A palletizing robot's column stands on two tubular feet, and this part joins each end of a foot to the stand below. 160 are needed a year.

Datum: the point under the foot's centreline, midway between two M16 threads in the stand.

- Above: the flat underside of a steel tube 200 mm wide, running lengthwise over the datum.
- Below: flat steel with the M16 threads 125 mm to either side of the datum. The flat continues at least 95 mm inward along the foot.
- Fitters must be able to plumb the column at this joint before it is tightened, without lifting gear.
- A blow against an end stop high on the column can lift one joint with 7 kN.
- Screws must be reachable from above, beside the tube.
- Dry indoor hall.

The joint has to hold 7 kN and also be adjustable, so I make it a flat plate welded under the tube: S235, 150 x 300 x 15 mm, cut by laser, then drilled and tapped.

At 300 mm wide it stands out 50 mm on each side of the tube. The M16 holes, 17.5 mm, lie 25 mm outside the tube's wall; a 30 mm washer leaves 10 mm for the weld. Each bolt takes 3.5 kN on that 25 mm lever, or 88 N m. Over the plate's 150 mm length this is 16 MPa, and still 47 MPa if only 50 mm of it works.

For plumbing, two M12 threads sit 85 mm inward of the bolts. Jack screws in them press on the flat steel below and raise that end of the foot. Slotted steel shims round the M16 bolts must then fill the gap, and the jack screws be slackened, before the bolts are tightened; over an open gap they would pull the column out of plumb again. The 15 mm thickness gives the jack screws 1.25 diameters of thread. Corners are rounded to 5 mm.

The model, in CadQuery:

```python
"""Foot pad. The origin is the middle of its underside; the brief's datum lies at x = 25, and -x points inward along the foot."""

import cadquery as cq

CLEAR = {4: 4.5, 5: 5.5, 6: 6.6, 8: 9, 10: 11, 12: 13.5, 16: 17.5}
PAD_L = 150
PAD_W = 300
FOOT_PAD_T = 15
PAD_BOLTS, PAD_JACKS = [(25, -125), (25, 125)], [(-60, -125), (-60, 125)]

result = (
    cq.Workplane("XY")
    .box(PAD_L, PAD_W, FOOT_PAD_T, centered=(True, True, False))
    .edges("|Z")
    .fillet(5)
    .faces(">Z")
    .workplane(origin=(0, 0, FOOT_PAD_T))
    .pushPoints(PAD_BOLTS)
    .hole(CLEAR[16])
    .faces(">Z")
    .workplane(origin=(0, 0, FOOT_PAD_T))
    .pushPoints(PAD_JACKS)
    .hole(12)
)
```
